The lower half of a floor robot's pull-out container, for dust and clean water. Origin: the robot's centre on the floor; y forward, z up, mm.

- Hold 150 ml of dust and 250 ml of water, apart, with the water level visible.
- Slide rearward from a bay 214 wide up to y −55.5 and 146 wide up to y −29, on ledges outside x ±101.5 with tops at z 23.
- Stay within radius 158 and above z 17.7. Within 169 of (0, 65) it may reach down to z 8, widening to 179 at z 17.7.
- A lid part closes it at z 46.
- Dusty air enters in front: 60 wide, z 22 to 35.
- Rear face 50 wide, z 22 to 46, set back about 7 for a dock. A 45 × 18 duct leads from there to the dust.
- Pumped water arrives from above at (78, −67) and leaves at x −47, 0 and 47, y −67, through a plate under z 10.
- 200,000 a year.

Dust enters at the middle of the front and leaves at the middle of the rear, so the dust chamber stands in the middle and the water surrounds it. The chamber is about 96 × 64 × 32 mm, or 195 ml. The water space has some 137 cm² of plan and 26 mm of height; less the duct's 40 ml, that is about 320 ml.

A sump down to z 12 uses the free room below. Its rear corners are rounded at 14 mm to stay inside the curved limit. Along both sides the floor steps up to clear the ledges.

I mould it in smoked polycarbonate, which shows the level and can be welded to its lid. Walls are 2 mm, but draft on both faces thins the dust chamber's to 1.3 mm at the top, where the lid is welded on, and the riser's is 1.5 mm there. Left solid, the sill under the rear recess would be 4 mm thick and some 9 mm deep, and would sink as it cools, so it is hollowed 2 mm deep from below, inside a 2 mm rim. Side cores form the air inlet and the duct's two seats; all else draws up or down. A riser with a 3.2 mm bore leads the pumped water down through the tank to a channel 3 mm wide. The channel is open below, so the mould can form it and the plate closes it.

CAD program (FreeCAD, mm):

```python
"""Tank. The bin's lower half: the dust chamber, with the water tank round it."""

import math
import FreeCAD as App
import Part
from FreeCAD import Vector

DRAFT = 0.6
WALL = 2.0
GLUE_GAP = 0.1


def lean(height):
    """What the draft takes off a face over that height."""
    return height * math.tan(math.radians(DRAFT))


SKIRT_Z = 23
BIN_R, BIN_HALF, NOSE_HALF = 156.6, 106.3, 69
BIN_FRONT, BIN_SHOULDER = -32, -57
SUMP_Z = 12
TANK_Z = 18
SEAM_Z = 46
SUMP_HALF, SUMP_REAR = 63, -100
LEDGE_TOP = SKIRT_Z
LEDGE_X = 101.5
DUST_HALF, DUST_REAR = 48, -98
INLET_HALF, INLET_BOTTOM, INLET_TOP = 30, 22, 35
PORT_HALF, PORT_DEPTH, PORT_SILL = 25.5, 7, 22  # the recess of the emptying port
PORT_Y, PORT_Z = PORT_DEPTH - BIN_R + 0.1, (SEAM_Z + PORT_SILL) / 2
CHUTE_SIZE = (45, 18)  # leads from the dust chamber through the water to the port
GUIDE_LUG, GUIDE_LUG_Z = (101.5, 103.5), 37
DRIP_Y = -67
DRIP_X = (-47, 0, 47)
RISER = (78, DRIP_Y)
MANIFOLD_Z, CHANNEL_WIDTH = 10, 3


def outline(corners, z, inset=0.0):
    """A wire through square corners (x, y), listed anticlockwise; a corner (x, y, r) is rounded."""
    points = [Vector(corner[0], corner[1], z) for corner in corners]
    bends = []
    for i, corner in enumerate(corners):
        before = (points[i] - points[i - 1]).normalize()
        after = (points[(i + 1) % len(points)] - points[i]).normalize()
        turn = 1 if before.cross(after).z > 0 else -1
        inward = after - before
        point = points[i] + inward * (turn * inset)
        if len(corner) == 3 and corner[2]:
            radius = corner[2] - turn * inset
            middle = point + inward * (radius * (1 - math.sqrt(0.5)))
            bends.append((point - before * radius, middle, point + after * radius))
        else:
            bends.append((point,))
    edges = []
    for bend, following in zip(bends, bends[1:] + bends[:1]):
        if len(bend) == 3:
            edges.append(Part.Arc(*bend).toShape())
        edges.append(Part.LineSegment(bend[-1], following[0]).toShape())
    return Part.Wire(edges)


def symmetric(*right):
    """The corners of an outline from its right half."""
    return list(right) + [(-x, *rest) for x, *rest in reversed(right)]


def rect(x0, x1, y0, y1, radius=0):
    return [(x0, y0, radius), (x1, y0, radius), (x1, y1, radius), (x0, y1, radius)]


def oblong(width, depth, radius=0):
    return rect(-width / 2, width / 2, -depth / 2, depth / 2, radius)


def prism(corners, start, end, taper=1):
    """The outline extruded from start to end; it narrows toward end by the draft (taper -1: widens, 0: straight)."""
    if not taper:
        return Part.Face(outline(corners, start)).extrude(Vector(0, 0, end - start))
    inset = taper * lean(abs(end - start))
    return Part.makeLoft([outline(corners, start), outline(corners, end, inset)], True, True)


def disc(radius, start, end, centre=(0, 0), taper=1):
    height = abs(end - start)
    return Part.makeCone(radius, radius - taper * lean(height), height,
                         Vector(centre[0], centre[1], start), Vector(0, 0, end - start))


def mirrored(shape):
    """The shape with its mirror image across the robot's middle."""
    return Part.makeCompound([shape, shape.mirror(Vector(0, 0, 0), Vector(1, 0, 0))])


def bin_form(inset, start, end, taper=1):
    half, nose, front, shoulder = BIN_HALF - inset, NOSE_HALF - inset, BIN_FRONT - inset, BIN_SHOULDER - inset
    corners = symmetric((half, -170), (half, shoulder, 12 - inset), (nose, shoulder), (nose, front, 4.5 - inset))
    return prism(corners, start, end, taper).common(disc(BIN_R - inset, start, end, taper=taper))


def port_outline(more=0.0):
    return rect(-PORT_HALF - more, PORT_HALF + more, -170, -BIN_R + PORT_DEPTH + more)


def sump_outline(inset=0.0):
    return symmetric((SUMP_HALF - inset, SUMP_REAR + inset, 14 - inset), (SUMP_HALF - inset, BIN_FRONT - inset, 4.5 - inset))


def channel_outline(width, z):
    r = width / 2
    x0, x1, y = DRIP_X[0], RISER[0], DRIP_Y
    return Part.Wire([
        Part.LineSegment(Vector(x0, y - r, z), Vector(x1, y - r, z)).toShape(),
        Part.Arc(Vector(x1, y - r, z), Vector(x1 + r, y, z), Vector(x1, y + r, z)).toShape(),
        Part.LineSegment(Vector(x1, y + r, z), Vector(x0, y + r, z)).toShape(),
        Part.Arc(Vector(x0, y + r, z), Vector(x0 - r, y, z), Vector(x0, y - r, z)).toShape(),
    ])


def channel_form(width, start, end):
    narrow = width - 2 * lean(abs(end - start))
    return Part.makeLoft([channel_outline(width, start), channel_outline(narrow, end)], True, True)


def chute_outline(more=0.0):
    return oblong(CHUTE_SIZE[0] + 2 * more, CHUTE_SIZE[1] + 2 * more, 4 + more)


def chute_form(more=0.0, past=0.0):
    """Its mouth lies on z = 0. It tapers toward the dust chamber, and so seats in both walls."""
    return prism(chute_outline(more + lean(past)), past, PORT_Y - DUST_REAR - 0.4 - past)


def inlet_outline(more=0.0):
    return rect(-INLET_HALF - more, INLET_HALF + more, INLET_BOTTOM - more, INLET_TOP + more, 3 + more)


def facing_rear(shape, y=0, z=0):
    """The shape turned so that its y points up and its z to the rear."""
    return shape.rotated(Vector(0, 0, 0), Vector(1, 0, 0), 90).translated(Vector(0, y, z))


floor = TANK_Z + WALL
tank = bin_form(0, SEAM_Z, TANK_Z)
tank = tank.fuse(prism(sump_outline(), SEAM_Z, SUMP_Z)).removeSplitter()
tank = tank.cut(mirrored(prism(rect(LEDGE_X - 0.5, 120, -170, 0), TANK_Z, LEDGE_TOP + 0.1)))
tank = tank.cut(prism(port_outline(), SEAM_Z, PORT_SILL))
# the sill under the recess is hollow from below, so that it doesn't sink
hollow = prism(port_outline(), TANK_Z, PORT_SILL - WALL)
tank = tank.cut(hollow.common(disc(BIN_R - lean(SEAM_Z - TANK_Z) - WALL, TANK_Z, PORT_SILL - WALL)))
# the water's room, with a higher floor over the ledges
inside = bin_form(WALL, SEAM_Z, floor).cut(prism(port_outline(WALL), SEAM_Z, floor, -1))
ledge = prism(rect(LEDGE_X - 2.3 - lean(SEAM_Z - TANK_Z), 120, -170, 0), TANK_Z, LEDGE_TOP + WALL)
tank = tank.cut(inside.cut(mirrored(ledge)))
tank = tank.cut(prism(sump_outline(WALL), SEAM_Z, SUMP_Z + WALL))
# the dust chamber's wall
outer = prism(symmetric((DUST_HALF + WALL, DUST_REAR - WALL + 0.4, 7), (DUST_HALF + WALL, BIN_FRONT - 1.4)), SUMP_Z + 1, SEAM_Z)
inner = prism(symmetric((DUST_HALF, DUST_REAR + 0.4, 5), (DUST_HALF, 0)), SUMP_Z + 1, SEAM_Z, -1)
tank = tank.fuse(outer.cut(inner)).removeSplitter()
tank = tank.cut(facing_rear(prism(inlet_outline(), -BIN_FRONT - 1, -BIN_FRONT + 4, 0)))
tank = tank.cut(facing_rear(chute_form(GLUE_GAP, 2), PORT_Y, PORT_Z))
lug = prism(rect(*GUIDE_LUG, BIN_SHOULDER - 7, BIN_SHOULDER), SEAM_Z, GUIDE_LUG_Z)
tank = tank.fuse(lug.cut(bin_form(1, SEAM_Z, GUIDE_LUG_Z, -1))).removeSplitter()
# a riser leads the pump's water down to a channel under the sump
manifold = channel_form(CHANNEL_WIDTH + 3.6, TANK_Z, MANIFOLD_Z)
tank = tank.fuse(manifold.cut(prism(sump_outline(1), floor, SUMP_Z + 1, 0))).removeSplitter()
channel = channel_form(CHANNEL_WIDTH, MANIFOLD_Z, TANK_Z)
tank = tank.cut(channel.cut(prism(sump_outline(), SEAM_Z, SUMP_Z)))
tank = tank.fuse(disc(6.8 / 2, floor, SEAM_Z, RISER))
tank = tank.cut(disc(3.2 / 2, SEAM_Z, TANK_Z, RISER))

result = tank.removeSplitter()
Part.show(result)
```
